Each upright pivot of a swinging arm runs on two taper roller bearings, and a fitting washer under the flange of each of its two pins must set them to 0.03 mm of preload, whatever the castings' tolerances add up to. The flange is 54 mm across, its shank 25 mm, and three M5 screws on a 40 mm circle, 120° apart, clamp it over the washer into a spot face of 56 mm; the gap left for the washer comes out between 1 and 2 mm. It carries only the screws' clamping, lives among chips and coolant, and 4,000 are needed a year.

The thickness is known only once the pivot is together, so the washer has to start too thick and be easy to grind. I laser cut it from 2 mm DC01 sheet. The end play is measured with two blanks in place, and both are then ground on their two faces. The nominal 1.5 mm leaves half a millimetre either way.

Soft steel will do, since nothing slides on the washer and it is only clamped. It is as wide as the flange, 54 mm, so the pin stands square on its whole face, and it clears the spot face by 1 mm all round. The 25.5 mm bore slips over the shank without centring on it. Three 5.5 mm holes pass the screws, so a closed ring stays in place even if a screw works loose.

CAD program (CadQuery, mm):

```python
"""Pivot shim. A fitting washer: the pivot's end play is measured on two blanks, and they are ground for 0.03 of preload.."""

import cadquery as cq

CAP_D = 54
CAP_PCD = 40
CAP_HOLES = 3  # evenly spaced, the first on -X
PIN_SHANK_D = 25
SHIM = 1.5

shim = (
    cq.Workplane("XY")
    .circle(CAP_D / 2)
    .circle((PIN_SHANK_D + 0.5) / 2)
    .extrude(-SHIM)
)
screw_holes = (
    cq.Workplane("XY")
    .polarArray(CAP_PCD / 2, 180, 360, CAP_HOLES)
    .circle(5.5 / 2)
    .extrude(-SHIM)
)

result = shim.cut(screw_holes)
```
